A wall printer's mast stands on two parallel trolley beams, and this part joins the three. One per machine, 300 a year, dry rooms.

Take the centre between the beams as x = 0 and the centre between the posts as y = 0. The beams are 40 mm wide, centred at x = ±112, and run along y past both posts. Their upper slots take M5 nuts at x = ±122.

The two posts are 30 × 30 profiles at x = −42, y = ±135, with an M8 thread up the core. Two braces of the same profile stand at x = 112, y = ±135. Each post and brace also has a corner bracket on its inner side, with a 6.6 mm hole at y = ±103, at x = −42 for the posts and x = 110.5 for the braces.

When somebody leans on the mast, one post presses down with up to 350 N. The mast must stay square, and the part should be light.

The posts stand between the beams, so the plate has to bridge the gap and bend very little. I choose 8 mm 6061-T6, cut by laser, then drilled and tapped in a jig, tumbled and anodised.

It measures 264 × 300 mm, which takes it to the outer edges of beams and posts. Four 5.5 mm holes at x = ±122, y = ±80 meet the beams' slots. M8 screws come up through 9 mm holes into the posts. The corner brackets screw into M6 threads, which have the full 8 mm of plate.

A post is 50 mm from the nearer beam's edge and 134 mm from the other, so 350 N gives 350 × 50 × 134 / 184 = 12,700 N mm. Counting only the outer 50 mm of plate, less both holes, the section has 35 × 8² / 6 = 373 mm³ and sees 34 MPa.

Little load crosses the middle. An 80 × 200 mm window there saves 0.34 kg.

CAD program (OpenSCAD, mm):

```openscad
// Foot plate. Joins the trolley's beams and carries posts and braces

$fn = 96;
eps = 0.01;

SIDES = [-1, 1];
CLEAR_5 = 5.5;
CLEAR_8 = 9;
PROFILE = 30;
HALF = 15;
BEAM_W = 40;
BEAM_SLOT = 10;
GUSSET_HOLE = 17;
GUSSET_HOLE_D = 6;
TROLLEY_X = 382;
BEAM_PITCH = 224;
MAST_X = 340;
POST_PITCH = 270;
PLATE_T = 8;
MAST_W = POST_PITCH + PROFILE;
FOOT_SCREW_X = BEAM_PITCH / 2 + BEAM_SLOT;
FOOT_SCREW_Y = [-80, 80];
BRACE_LEAN = 5;

half = (BEAM_PITCH + BEAM_W) / 2;
post = POST_PITCH / 2;
post_x = MAST_X - TROLLEY_X;
gusset_y = post - HALF - GUSSET_HOLE;

// Where a brace's centre line stands at this height above the plate.
function brace_x(z) = BEAM_PITCH / 2 - z * tan(BRACE_LEAN);

// Holes through the plate.
module drill(points, d) {
    for (p = points)
        translate([p[0], p[1], -eps])
            cylinder(d = d, h = PLATE_T + 2 * eps);
}

// A rectangle with round corners.
module panel(u0, u1, v0, v1, radius) {
    translate([u0 + radius, v0 + radius])
        offset(r = radius)
            square([u1 - u0 - 2 * radius, v1 - v0 - 2 * radius]);
}

difference() {
    linear_extrude(PLATE_T)
        difference() {
            panel(-half, half, -MAST_W / 2, MAST_W / 2, 4);
            panel(-8, 72, -100, 100, 15);
        }
    drill([for (s = SIDES) [post_x, s * post]], CLEAR_8);
    drill([for (s = SIDES, y = FOOT_SCREW_Y) [s * FOOT_SCREW_X, y]], CLEAR_5);
    drill([for (s = SIDES, x = [post_x, brace_x(GUSSET_HOLE)]) [x, s * gusset_y]], GUSSET_HOLE_D);
}
```
